Please design the housing that joins a flying camera's arm to its roll drive. Zero is the roll axis at the motor-side face. Two bearings, 40 × 62 × 12 mm, carry the shaft, starting 3 mm behind that face; behind them come a nut 52 mm across and a 54 mm encoder ring, 36 to 40 mm back, read by a sensor 9 mm deep. The motor plate needs four M5 threads on a 78 mm circle, and a 15 mm lead hole 42.5 mm up. A driver board, 44 × 84 mm, also lives inside, long side across. The arm's foot, in two halves that close from the sides, starts 80 mm up: 70 mm wide and 62 deep outside, 54 × 56 inside, with M5 holes in both sides, 10.5 and 27.5 mm in, 13 either side of mid-depth. Load 39 N m. Rain. 12 a year.

The bearing seat and the arm joint must stay true to each other, so I mill both in one block of 6061, 62 mm deep to match the arm.

The 62 mm seat is bored first, 27 mm deep. Behind it a 4 mm web with a 56 mm hole holds the outer rings and lets the 52 mm nut through. The web's back lies at 31 mm, so the 9 mm sensor covers the encoder ring at 36 to 40.

The board sets the width: 84 mm, 2 mm clear a side and 8 mm walls make 104. Those walls also take the rear cover's screws.

Toward the arm the block narrows to 70 mm and ends in a hollow tenon, 54 × 55.8 mm and 36 long. Its side walls are 9 mm thick for eight M5 threads, and leads pass through the middle. At 39 N m it sees about 2 MPa. A 3 mm hole at the bottom drains it.

The model, in build123d:

```python
"""Roll body. On the machine x points up and y across; z = 0 is the motor-side face, and the body lies behind it, at negative z.
UP and DOWN below therefore mean toward the motor and away from it."""

from collections import namedtuple
from functools import cache
from math import cos, radians, sin
from build123d import *

BOARD_EDGE = 4
Drive = namedtuple("Drive", "stator air rotor bore race inner hollow stub stub_pcd top plate_pcd shoulder nut_z sensor_z lead_x")
ROLL = Drive(stator=110, air=72, rotor=52, bore=40, race=62, inner=48, hollow=22, stub=50, stub_pcd=37, top=58, plate_pcd=78, shoulder=-3, nut_z=-27, sensor_z=-31, lead_x=42.5)
READHEAD, READHEAD_PITCH = (12, 26, 9), 18
DRIVER_BOARD = (44, 84)
DRIVER_X = -24
LOOSE = 0.2
LEAD_D = 15
WEEP_D = 3
ARM_W = 70
ARM_END = 80
ARM_BACK = 392
ARM_FRONT = 330
SHELL_WALL = 3
SHELL_LEDGE = 8
TENON_L = 36
ROLL_BODY_W, ROLL_BODY_DROP, ROLL_BODY_TAPER = 104, 56, 4
UP, DOWN, EAST, WEST, NORTH, SOUTH = (0, 0, 1), (0, 0, -1), (1, 0, 0), (-1, 0, 0), (0, 1, 0), (0, -1, 0)
PITCH = {3: 0.5, 4: 0.7, 5: 0.8, 6: 1, 8: 1.25, 10: 1.5, 12: 1.75}
Holes = namedtuple("Holes", "kind d out points depth blind head sunk pitch", defaults=(False, 0, 0, 0))


def drilled(d, out, points, depth, blind=False):
    return Holes("drill", d, out, tuple(points), depth, blind)


def tapped(m, out, points, depth, blind=True, pitch=None):
    return Holes("tap", m, out, tuple(points), depth, blind, pitch=pitch or PITCH[m])


def pilot_hole(h):
    """Diameter and full depth of the drill that opens a hole."""
    if h.kind == "tap":
        return round(h.d - h.pitch, 2), h.depth + 3 * h.pitch * h.blind
    return (h.d - 0.2, h.depth + h.blind) if h.kind == "ream" else (h.d, h.depth)


def on(z, points):
    return [(p[0], p[1], z) for p in points]


def polar(r, angle):
    return r * cos(radians(angle)), r * sin(radians(angle))


def bolt_circle(pcd, count, start=0):
    return [polar(pcd / 2, start + 360 * k / count) for k in range(count)]


def corners(w, h, x=0, y=0):
    return [(x + i * w / 2, y + j * h / 2) for i in (-1, 1) for j in (-1, 1)]


def board_holes(size, x=0, y=0):
    return corners(size[0] - 2 * BOARD_EDGE, size[1] - 2 * BOARD_EDGE, x, y)


def outline(*points):
    """A polygon; a third number rounds that corner."""
    with BuildSketch() as shape:
        turning = sum(a[0] * b[1] - b[0] * a[1] for a, b in zip(points, points[1:] + points[:1]))
        Polygon(*[p[:2] for p in (points if turning > 0 else points[::-1])], align=None)
        for x, y, r in [p for p in points if len(p) == 3]:
            fillet(shape.vertices().sort_by_distance((x, y, 0))[0], r)
    return shape.sketch


def profile(*points):
    """Half the section of a round piece, from (diameter, z); a third number chamfers that corner."""
    at, rim = [Vector(p[0] / 2, p[1]) for p in points], []
    for k, p in enumerate(points):
        rim += [at[k] + (q - at[k]).normalized() * p[2] for q in (at[k - 1], at[(k + 1) % len(at)])] if len(p) == 3 else [at[k]]
    return Plane.XZ * outline(*[(v.X, v.Y) for v in rim])


def inset(shape, by, corner=0):
    """An outline drawn in on all sides, with the corner radius that the cutter leaves."""
    faces = []
    for face in shape.faces():
        wire = face.outer_wire().offset_2d(-by - corner)
        faces.append(Face(wire.offset_2d(corner) if corner else wire))
    return Sketch([f if f.normal_at().Z > 0 else -f for f in faces])


def layer(shape, z0, z1, mode=Mode.ADD):
    extrude(Pos(0, 0, z0) * shape, z1 - z0, dir=UP, mode=mode)


@cache
def hole_shape(h):
    d, deep = pilot_hole(h)
    mouth = {"sink": [(h.head, 0), (d, (d - h.head) / 2)], "bore": [(h.head, 0), (h.head, -h.sunk), (d, -h.sunk)]}.get(h.kind, [(h.d, 0)])
    foot = [(d, -h.depth), (d, -deep)] if deep > h.depth else []
    with BuildPart() as hole:
        revolve(profile((0, 0), *mouth, (h.d, -h.depth), *foot, (0, -deep - 0.3 * d * h.blind)), Axis.Z)
    return hole.part


def drill(table):
    for h in table.values():
        add([Plane(p, z_dir=h.out) * hole_shape(h._replace(out=UP, points=())) for p in h.points], mode=Mode.SUBTRACT)


def plate_points(drive):
    return bolt_circle(drive.plate_pcd, 4, 45)


def track_d(drive):
    return drive.bore + 14


def readhead_x(track):
    return -(track / 2 + 0.5 + READHEAD[0] / 2)


def readhead_points(track):
    return [(readhead_x(track), s * READHEAD_PITCH / 2) for s in (-1, 1)]


TENON_W = ARM_W - 2 * SHELL_LEDGE
TENON_SCREWS = corners(17, 26, TENON_L / 2 + 1)      # along the tenon from its root, and across


def tenon_holes(root, depth):
    return {out: tapped(5, out, [(root + x, out[1] * TENON_W / 2, z - depth / 2) for x, z in TENON_SCREWS], 9, False) for out in (NORTH, SOUTH)}


def tenon(root, depth, hollow):
    """The hollow stub on which the arm's halves close."""
    end, high = Plane((root + TENON_L, 0, -depth / 2), x_dir=NORTH, z_dir=EAST), depth - 2 * SHELL_WALL - LOOSE
    square = lambda w, h, r: end * outline((-w / 2, -h / 2, r), (w / 2, -h / 2, r), (w / 2, h / 2, r), (-w / 2, h / 2, r))
    extrude(square(TENON_W, high, 2), TENON_L, dir=WEST)
    extrude(square(TENON_W - 18, high - 8, 9), hollow, dir=WEST, mode=Mode.SUBTRACT)


ROLL_DUCT = TENON_L + 26
ROLL_BODY_L = ARM_BACK - ARM_FRONT
ROLL_COVER_POINTS = [(x, s * y) for x, y in ((4 - ROLL_BODY_DROP, 36), (12, 46), (ARM_END - 4, 26)) for s in (-1, 1)]
ROLL_BODY_HOLES = {"plate": tapped(5, UP, on(0, plate_points(ROLL)), 13), "cover": tapped(3, DOWN, on(-ROLL_BODY_L, ROLL_COVER_POINTS), 7),
                   "sensor and board": tapped(3, DOWN, on(ROLL.sensor_z, readhead_points(track_d(ROLL)) + board_holes(DRIVER_BOARD, DRIVER_X)), 6),
                   "lead": drilled(LEAD_D, UP, [(ROLL.lead_x, 0, 0)], -ROLL.sensor_z), "weep": drilled(WEEP_D, WEST, [(-ROLL_BODY_DROP, 0, 4 - ROLL_BODY_L)], 8), **tenon_holes(ARM_END, ROLL_BODY_L)}


@cache
def roll_body_plan():
    side = [(-ROLL_BODY_DROP, ROLL_BODY_W / 2, 15), (ROLL_BODY_TAPER, ROLL_BODY_W / 2, 120), (ARM_END, ARM_W / 2)]
    rim = outline(*side, *[(p[0], -p[1], *p[2:]) for p in side[::-1]])
    return rim, inset(rim, 8, 6.5)


@cache
def make_roll_body():
    rim, room = roll_body_plan()
    with BuildPart() as body:
        layer(rim, -ROLL_BODY_L, 0)
        layer(room, -ROLL_BODY_L, ROLL.sensor_z, Mode.SUBTRACT)
        revolve(profile((0, 0), (ROLL.race + 0.6, 0), (ROLL.race, -0.3), (ROLL.race, ROLL.nut_z), (ROLL.race - 6, ROLL.nut_z), (ROLL.race - 6, -40), (0, -40)), Axis.Z, mode=Mode.SUBTRACT)
        tenon(ARM_END, ROLL_BODY_L, ROLL_DUCT)
        drill(ROLL_BODY_HOLES)
    return body.part


result = make_roll_body()
```
